Pilots read a spraying drone's heading from its nose, so this cover must be easy to see as well as keep rain off the electronics. It closes a tub of glass-filled nylon. Datum: the rear edge of the tub's rim, on the centre line; distances run forward and up.

- Rim: 180 mm either side and level for 83 mm, then rising to a corner at 195 forward, 130 out, 65 up, and to a tip at 233 forward, 87 up.
- Foam tape on the rim, 3 mm wide, is squeezed from 2 to 1.4 mm where the rim is level and to 1.2 mm where it rises.
- M3 inserts: 37 forward, 173.2 out, 1.4 up; and 199 forward, 62 out, 72 up; both sides.
- Inside: a receiver 52 mm across, 178 forward, up to 85 high; cables up to 70 high, 80 out.
- The hopper stands 3 mm behind the datum; its open lid comes down to 160 mm up.
- Sun, rain, -10 to 60 °C. 2,000 a year.

Colour has to last in the sun, so I mould the cover in red ASA, which needs no paint. It carries no load beyond wind and handling, and a 2.5 mm wall with flat facets is stiff enough to sit on the tape.

The roof peaks about 146 mm up, under the open lid and clear of the receiver, and falls forward from there to meet the rising rim. The rear wall leans forward, away from the hopper.

The four screws meet sloping skin. Each therefore gets a sunk well with a flat floor, open upward for the key and drawn with the mould. The wells lie inside the tape and hold rain, about 8 mm deep at the front and 2 mm at the rear, which would seep past bare screws into the tub. I therefore use button-head screws and have each head covered with neutral-curing silicone, 2 mm deep from the well's floor. That buries the 1.65 mm head and stays below the rear wells' lowest lip, at 2.4 mm. The silicone is cut out for the key and renewed whenever the cover has been off.

ASA grows about 65 millionths per kelvin more than the tub. A screw lies 191 mm from the middle of the pattern, so 40 K moves it 0.5 mm. The holes are slots of 5 x 3.4 mm that point at that middle and give an M3 screw 1 mm each way. The silicone in the 1.15 mm between head and well stretches by 43% with that 0.5 mm, so I choose a low-modulus grade that takes 100%. Inside corners have R1.2.

The model, in FreeCAD:

```python
"""Nose cover. x runs aft, -y is the left side and z is up; the brief's datum lies at x = -157, y = 0, z = 685."""

import math
import FreeCAD as App
import Part
from FreeCAD import Vector

RIB = 2
COVER_R = 1.2
CREASE_TURN = 33  # a wall turns by more than this at a crease between two facets
CLEAR = {3: 3.4, 4: 4.5, 5: 5.5, 6: 6.6}  # ISO 273 clearance holes
FLOOR_Z = 607
DECK_Z = 685
SEAL_GAP = 1.4
HALF_W = 180
FRONT_BACK = -157
RIM_BREAK, RIM_CORNER, RIM_TIP, CHIN = (-240, -HALF_W, DECK_Z), (-352, -130, 750), (-390, 0, 772), (-325, 0, FLOOR_Z)
CREASE, COVER_BACK_Z, COVER_WALL = (-200, -130, 801), 760, 2.5
COVER_SLOT = 5  # under each cover screw's head: 1 mm each way for the unlike shrinkage of cover and frame
NOSE_POSTS = [(-194, s * 173.2, DECK_Z + SEAL_GAP) for s in (-1, 1)] + [(-356, s * 62, 757) for s in (-1, 1)]
BOARD_X = -231
UP = Vector(0, 0, 1)


def taper(height, draft):
    return abs(height) * math.tan(math.radians(draft))


def peg(d, z0, z1, at=(0, 0), draft=0):
    """A round boss or hole, d across at z0."""
    return Part.makeCone(d / 2, d / 2 - taper(z1 - z0, draft), z1 - z0, Vector(at[0], at[1], z0))


def faceted(facets, inside):
    """The body within planes, each given by three corners on the left side and how far it is moved in."""
    inside = Vector(*inside)
    body = Part.makeBox(900, 900, 900, inside - Vector(450, 450, 450))
    for corners, depth in facets:
        a, b, c = [Vector(*corner) for corner in corners]
        n = (b - a).cross(c - a).normalize()
        if n.dot(inside - a) < 0:
            n = n * -1
        at = a + n * depth
        for s in (1, -1) if abs(n.y) > 1e-6 else (1,):
            outside = Part.makeBox(3000, 3000, 1500, Vector(-1500, -1500, 0))
            outside.Placement = App.Placement(Vector(at.x, s * at.y, at.z),
                                              App.Rotation(UP, Vector(-n.x, -s * n.y, -n.z)))
            body = body.cut(outside)
    return body


def inside_corners(part, turn, step):
    """The sharp inside edges where two walls meet; smaller turns and lower steps are left out."""
    corners = []
    for edge in part.Edges:
        faces = part.ancestorsOfType(edge, Part.Face)
        if len(faces) != 2:
            continue
        a, b = faces
        at = edge.valueAt(edge.getParameterByLength(edge.Length / 2))
        m, n = [face.normalAt(*face.Surface.parameter(at)) for face in faces]
        if math.degrees(m.getAngle(n)) <= turn:
            continue
        along = n.cross(m).normalize()
        on_a = Part.Vertex(at + m.cross(along) * step)
        on_b = Part.Vertex(at - n.cross(along) * step)
        if max(a.distToShape(on_a)[0], b.distToShape(on_b)[0]) < 0.4:
            corners.append(edge)
    return corners


def above_front_rim(gap=0):
    x, z, rise = RIM_BREAK[0], DECK_Z + gap, (RIM_CORNER[2] - DECK_Z) / (RIM_BREAK[0] - RIM_CORNER[0])
    points = [(100, z), (x, z), (x - 500, z + 500 * rise), (x - 500, 1300), (100, 1300), (100, z)]
    wire = Part.makePolygon([Vector(px, -500, pz) for px, pz in points])
    return Part.Face(wire).extrude(Vector(0, 1000, 0))


def nose_skin(wall):
    back, eave = (FRONT_BACK, -HALF_W, DECK_Z), (FRONT_BACK - 2, 0, COVER_BACK_Z)
    facets = [(back, RIM_BREAK, CREASE), (RIM_BREAK, RIM_CORNER, CREASE), (RIM_CORNER, (RIM_TIP[0], 0, RIM_TIP[2] + 5), CREASE),
              (CREASE, (CREASE[0], 0, CREASE[2]), eave), (back, (FRONT_BACK, 0, DECK_Z), eave),
              (RIM_CORNER, RIM_TIP, (RIM_TIP[0] + 3, 0, RIM_TIP[2] + 10)), (CHIN, (0, 0, FLOOR_Z), (0, 1, FLOOR_Z))]
    return faceted([(f, wall) for f in facets], (BOARD_X, 0, COVER_BACK_Z))


def screw_well(x, y, z, grow=0):
    """The sunk seat of a cover screw, whose head is covered with silicone; grown, the wall round it."""
    return peg(8 + 2 * grow, z + COVER_WALL - grow, z + 45, (x, y), -2)


def screw_slots(posts):
    """They point at the middle of the pattern, so that a cover stays centred however it shrinks."""
    mid_x = sum(p[0] for p in posts) / len(posts)
    mid_y = sum(p[1] for p in posts) / len(posts)
    r = CLEAR[3] / 2
    c = COVER_SLOT / 2 - r
    wire = Part.Wire([
        Part.LineSegment(Vector(-c, -r, 0), Vector(c, -r, 0)).toShape(),
        Part.Arc(Vector(c, -r, 0), Vector(c + r, 0, 0), Vector(c, r, 0)).toShape(),
        Part.LineSegment(Vector(c, r, 0), Vector(-c, r, 0)).toShape(),
        Part.Arc(Vector(-c, r, 0), Vector(-c - r, 0, 0), Vector(-c, -r, 0)).toShape(),
    ])
    through = Part.Face(wire).extrude(Vector(0, 0, 2 * COVER_WALL))
    slots = []
    for x, y, z in posts:
        angle = math.degrees(math.atan2(y - mid_y, x - mid_x))
        place = App.Placement(Vector(x, y, z - 1), App.Rotation(UP, angle))
        slots.append(through.transformed(place.toMatrix()))
    return slots


def make_nose_cover():
    cavity = nose_skin(COVER_WALL)
    for at in NOSE_POSTS:
        cavity = cavity.cut(screw_well(*at, COVER_WALL))
    cover = nose_skin(0).cut(cavity).removeSplitter()
    cover = cover.common(above_front_rim(SEAL_GAP)).removeSplitter()
    cover = cover.makeFillet(COVER_R, inside_corners(cover, CREASE_TURN, RIB))
    for tool in [screw_well(*at) for at in NOSE_POSTS] + screw_slots(NOSE_POSTS):
        cover = cover.cut(tool)
    return cover.removeSplitter()


result = make_nose_cover()
Part.show(result)
```
